A window sash is steered by a small guide that must stand exactly under a milling spindle. The guide's round holder needs a base on the machine's arm.

Datum: the spindle's axis, on the arm's flat top.
- Holder: steel, 18 mm in diameter, upright on the axis, welded in.
- Arm: 80 mm wide, ending 55 mm in front of the axis. Two M6 threads are 34 mm in front and 36 mm apart.
- Behind: a cross rail of the stand, 60 mm high, is welded across the arm's top, with its front face 17 mm from the axis. Beyond it a fixed guide rail ends 62 mm from the axis.
- Adjustment: 2 mm every way, to centre the guide.
- Load: 347 N forward, 101 mm above the arm.
- Wet grit and putty fall on it. Production: 20 a year.

The load tips the base forward with 347 x 101 = 35 N m. It pivots on its front edge, so I carry the plate on to 49 mm, 15 mm past the screws. With the plate shifted right back, 13 mm of that are left. The screws then have to hold 35,000 / 13 = 2.7 kN between them, which two tightened M6 screws do easily.

At the screws' line the two holes leave 40 mm of width. With 10 mm of thickness the stress there is at most 35,000 / (40 x 10² / 6) = 52 MPa, and the holder gets a deep seat for its weld.

Centring needs no slides or set screws. The two holes are 10 mm for M6 screws, so the plate shifts by 2 mm every way before it is clamped. Thick washers have to bridge them. Behind the axis the plate ends at 15 mm, so its 2 mm of travel just reach the cross rail. The rail's weld must not stand out past its front face there, and is ground back if it does.

The plate is laser-cut from S235, 64 x 60 mm with 5 mm corners. Blackening rusts under wet grit unless it is oiled at every cleaning, so the plate is zinc-plated instead, 8 µm thick, once the holder is welded in and finished. The holder's designer is asked to allow for the same 8 µm on the holder's surfaces.

The holder's hole is 18.3 mm, an easy fit for welding. The weld runs all round on both faces, so that no acid from the plating stays in the gap, and is ground flush on the underside, which lies on the arm.

The model, in CadQuery:

```python
"""Guide plate. Its wide screw holes let the guide be centred under the spindle, by 2 each way."""

import cadquery as cq

POST_D = 18
GUIDE_PLATE, GUIDE_PLATE_SCREWS, CENTRING_HOLE = (-15, 49, 60, 10), (34, 36), 10  # back, front, wide, thick

back, front, wide, thick = GUIDE_PLATE
screw_x, screw_spacing = GUIDE_PLATE_SCREWS

result = (
    cq.Workplane("XY")
    .center((back + front) / 2, 0)
    .rect(front - back, wide)
    .extrude(thick)
    .edges("|Z")
    .fillet(5)
    .cut(cq.Workplane("XY").circle((POST_D + 0.3) / 2).extrude(thick))
    .cut(
        cq.Workplane("XY")
        .pushPoints([(screw_x, -screw_spacing / 2), (screw_x, screw_spacing / 2)])
        .circle(CENTRING_HOLE / 2)
        .extrude(thick)
    )
)
```
